At each end of a robot track's bed, a cross bar joins the two main beams and carries a jack screw on either side, which props the bed's end on the floor. From the bed's middle line, the beams are 150 mm wide and centred at 395 mm on each side, with their undersides 36 mm above the floor. On the near side a cable trough lies against the beam and reaches out to 605 mm. The M20 jack screws press on loose foot plates, 15.9 mm thick, and must be turned from above with a spanner, clear of beam and trough. Each may carry 2 kN, when someone stands on the bed's end. That makes 80 bars a year.

Under the beams there are 36 mm, and the foot plates take 15.9 of them. A bar 20 mm thick would give an M20 thread a full diameter of length, but clear the plates by only 0.1 mm, while rolled flat bar may be 0.5 mm too thick and no floor is that even: the bar could land on a plate before its screw does, and the bed's end then couldn't be lowered to level. A bar 15 mm thick leaves 5.1 mm. The 2 kN shear its 15 mm of thread with less than 5 MPa, so no nut has to be welded on. I use 60 × 15 mm flat bar in S235, sawn to 1,173 mm.

The screws decide the length. On the near side the hole lies 628 mm from the middle line, 23 mm outside the trough, so the head turns freely. On the far side there is no trough, and 495 mm is enough. Both holes are 25 mm from the bar's ends.

The near screw has the longer lever, 158 mm from the beam's outer face. With 2 kN that is 316 N m, or 140 MPa in the bar, which yields at 235 MPa. The threads are drilled in a jig after welding, so that weld distortion doesn't shift them.

The model, in CadQuery:

```python
"""End sleeper."""

import cadquery as cq

w = 60
h = 15  # h leaves 5 mm over the foot plates
y = (-653, 520)
jack = 25
d = 20

length = y[1] - y[0]

result = (
    cq.Workplane("XY")
    .box(length, w, h)
    .faces(">Z")
    .workplane(origin=(0, 0, 0))
    .rarray(length - 2 * jack, 1, 2, 1)
    .hole(d)
)
```
